- The user's side of a hand-held control with a stop button and a speed dial.
- Datum: the centre of the handset's back face. X across, Y toward the lead, Z toward the user.
- Back shell: meets this part at z = 11. Outline 134 mm long, 38 wide at the bottom and 45 at the top, with corner radii of 12 and 8. Its lip stands 2.5 mm up, 2.65 mm inside the outline.
- Screws: 2.2 mm tapping, tips at z = 17.5, at (0, −52), (0, −10) and (±16.5, 46).
- Button: 11 mm diameter at y = 28, top at z = 25.5. It must not be pressed by accident. A guard surrounds it, with a 24 × 22 mm flange and a 21 × 19 mm neck.
- Dial: 13 mm diameter at y = 51, top at z = 35.
- Lead bushing: 8 × 7.3 mm hole in the top end, centred on the joint, wall 1.6 mm.
- Two glued grip pads on the lower half.
- 100 a year.

The button's top is at z = 25.5, so I put the main face at 26. From there the face rises to a ridge 2.5 mm high at y = 41, between button and dial. The face beside the button is then nearly 2 mm above it, and a thumb can feel where one control ends and the other begins.

The shell has 2.4 mm walls, which fit over the back's lip with 0.25 mm of play. A 5 mm bevel round the face makes it comfortable to hold. Four bosses with 1.8 mm pilot holes, 8 mm deep, take the screws.

The guard drops into a stepped window with 0.2 mm all round. The dial has a 13.8 mm hole. The grip pads lie in recesses 0.8 mm deep, which locate them for gluing. Half of the bushing's hole is in the top end, so the lead is laid in before closing.

Sintered PA12 gives the ridge, bosses and recesses without a mould.

The part in CadQuery (millimetres):

```python
"""Handset front."""

import math
import cadquery as cq

GROMMET_HOLE = (8, 7.3)
GROMMET_PANEL = 1.6
GROMMET_ROOM = 12
LIP = (1.4, 2.5)
PILOT = {2.2: 1.8, 2.9: 2.4}  # for screws in plastic
HANDSET_L = 134
HANDSET_W = (38, 45)
HANDSET_CORNER = (12, 8)
HANDSET_T = 26
HANDSET_SPLIT = 11
HANDSET_BEVEL = 5
HANDSET_WALL = 2.4
BROW_Y, BROW_H = (13, 41, 62), 2.5  # the face rises to a ridge between button and dial
GRIP = [(9.5, -55), (25, -55), (25, 12), (9.5, -14)]
GRIP_SUNK = 0.8
BUTTON_Y = 28
WINDOW = (24, 22)
WINDOW_DEEP = 4.5
DIAL_Y = 51
DIAL_D = 13
HANDSET_SCREWS = [(0, -52), (0, -10), (-16.5, 46), (16.5, 46)]


def handset_outline(inset):
    low, high, end = HANDSET_W[0] / 2 - inset, HANDSET_W[1] / 2 - inset, HANDSET_L / 2 - inset
    return (
        cq.Sketch()
        .polygon([(-low, -end), (low, -end), (high, end), (-high, end), (-low, -end)])
        .vertices("<Y")
        .fillet(HANDSET_CORNER[0] - inset)
        .reset()
        .vertices(">Y")
        .fillet(HANDSET_CORNER[1] - inset)
        .reset()
    )


def handset_body(inset):
    """The part of the body in front of the split."""
    return (
        cq.Workplane("XY", origin=(0, 0, HANDSET_SPLIT))
        .placeSketch(handset_outline(inset))
        .extrude(HANDSET_T - inset - HANDSET_SPLIT)
        .faces(">Z")
        .edges()
        .chamfer(HANDSET_BEVEL - 0.6 * inset)
    )


def grip_zone(side, grown=0):
    points = [(side * (x - grown * (x < 20)), y + math.copysign(grown, y + 30)) for x, y in GRIP]
    return (
        cq.Workplane("XY", origin=(0, 0, HANDSET_SPLIT + LIP[1] - grown))
        .polyline(points)
        .close()
        .extrude(HANDSET_T)
    )


def handset_lead_hole():
    """In the end wall, with room behind the thickness that the bushing grips."""
    wall = cq.Workplane("XZ", origin=(0, HANDSET_L / 2, HANDSET_SPLIT))
    room = (
        wall.workplane(offset=GROMMET_PANEL)
        .circle(GROMMET_ROOM / 2)
        .extrude(2 * HANDSET_WALL - GROMMET_PANEL)
    )
    return (
        wall.circle(GROMMET_HOLE[0] / 2)
        .extrude(GROMMET_PANEL, both=True)
        .intersect(wall.box(GROMMET_ROOM, GROMMET_HOLE[1], GROMMET_ROOM, combine=False))
        .union(room)
    )


def handset_brow():
    """Two facets on the head's face; the bevel runs on up their sides."""
    facets = (
        cq.Workplane("YZ")
        .polyline([(BROW_Y[0], HANDSET_T), (BROW_Y[2], HANDSET_T), (BROW_Y[1], HANDSET_T + BROW_H)])
        .close()
        .extrude(HANDSET_L, both=True)
    )
    return (
        cq.Workplane("XY", origin=(0, 0, HANDSET_T))
        .placeSketch(handset_outline(HANDSET_BEVEL))
        .extrude(BROW_H, taper=45)
        .intersect(facets)
    )


recesses = grip_zone(-1, 0.15).union(grip_zone(1, 0.15)).cut(handset_body(GRIP_SUNK))

screws = cq.Workplane("XY", origin=(0, 0, HANDSET_SPLIT)).pushPoints(HANDSET_SCREWS)
posts = screws.circle(2.8).extrude(HANDSET_T - HANDSET_SPLIT - HANDSET_WALL + 0.3)
pilots = screws.circle(PILOT[2.2] / 2).extrude(8)

button = cq.Workplane("XY", origin=(0, BUTTON_Y, HANDSET_T - 1))
opening = button.rect(WINDOW[0] - 2.6, WINDOW[1] - 2.6).extrude(-(WINDOW_DEEP - 1))
window = button.rect(WINDOW[0] + 0.4, WINDOW[1] + 0.4).extrude(WINDOW_DEEP)
dial = (
    cq.Workplane("XY", origin=(0, DIAL_Y, HANDSET_T + BROW_H))
    .circle(DIAL_D / 2 + 0.4)
    .extrude(-(WINDOW_DEEP + BROW_H))
)

front = (
    handset_body(0)
    .cut(handset_body(HANDSET_WALL))
    .union(posts)
    .cut(pilots)
    .intersect(handset_body(0))
    .union(handset_brow())
    .cut(recesses)
    .cut(opening)
    .cut(window)
    .cut(dial)
    .cut(handset_lead_hole())
)

result = front
```
